A benchtop sampler's drive stands on an aluminium plate at each end of a PVC tray. Two M4 socket screws come up from under the tray into each plate. PVC creeps, so something has to spread their pull; design that piece.

Datum: midway between the screws, on the PVC face that the piece bears on.
- Screws at 25 mm either side, 3.8 kN together
- Two 4 mm dowel holes open into the same face, 13 mm either side
- Average pressure on the PVC: at most 10 MPa
- Room: a slot 8.4 wide, 78 long over its round ends, and 12 deep including the screw heads, which are 4 high

Acid drips can reach it. We need 400 a year.

Under bare M4 heads the PVC would see over 80 MPa, so one bar takes both screws. Stock flat bar 8 x 5, sawn to 70, covers 560 mm². Less the two screw holes and the two dowel holes, about 504 mm² bears, and 3,800 / 504 = 7.5 MPa.

With 5 mm of bar and 4 mm of head, 3 mm of the depth stays free. The bar is not rigid: it bows slightly between the screws, so the pressure peaks beside them. The 10 mm that it runs on past each screw carries part of that load.

Stainless 304 stands nitric acid. Hydrochloric acid can pit it, but a 5 mm bar has metal to spare. Using stock width and thickness leaves only a saw cut and two 4.5 mm holes, drilled in a jig 50 apart. Tumbling takes off the burrs, and passivating follows.

The part in build123d (millimetres):

```python
"""Clamp bar. Stock bar 8 x 5; the end plate's screws draw it up under the tray. Origin: middle of its top"""

from build123d import *

RIGHT = (1, 0, 0)
BACK = (0, 1, 0)
DOWN = (0, 0, -1)


def grid(xs, ys, zs):
    """Every combination of the given coordinates; each is a number or several."""
    many = lambda v: [v] if isinstance(v, (int, float)) else list(v)
    return [(x, y, z) for x in many(xs) for y in many(ys) for z in many(zs)]


def both(half, middle=0):
    return middle - half, middle + half


CLEAR = {2: 2.4, 2.5: 2.9, 3: 3.4, 4: 4.5, 5: 5.5}  # ISO 273, medium
BAR_WIDE = 8
BAR_LONG = 70
BAR_THICK = 5
END_FOOT_Y = (-42, 8)


def facing(point, way):
    """A place whose -z points along way: how a screw sits, and how a hole is drilled."""
    return Plane(point, x_dir=BACK if way[0] else RIGHT, z_dir=-Vector(way)).location


def block(x, y, z, mode=Mode.ADD):
    """A box between two x, two y and two z."""
    with Locations((sum(x) / 2, sum(y) / 2, sum(z) / 2)):
        Box(abs(x[1] - x[0]), abs(y[1] - y[0]), abs(z[1] - z[0]), mode=mode)


def rod(points, way, d, long, mode=Mode.ADD):
    with Locations(*[facing(p, way) for p in points]):
        Cylinder(d / 2, long, align=(Align.CENTER, Align.CENTER, Align.MAX), mode=mode)


def drill(points, way, d, deep):
    rod(points, way, d, deep, Mode.SUBTRACT)


with BuildPart() as bar:
    block(both(BAR_WIDE / 2), both(BAR_LONG / 2), (-BAR_THICK, 0))
    drill(grid(0, both((END_FOOT_Y[1] - END_FOOT_Y[0]) / 2), 0), DOWN, CLEAR[4], BAR_THICK)

result = bar.part
```
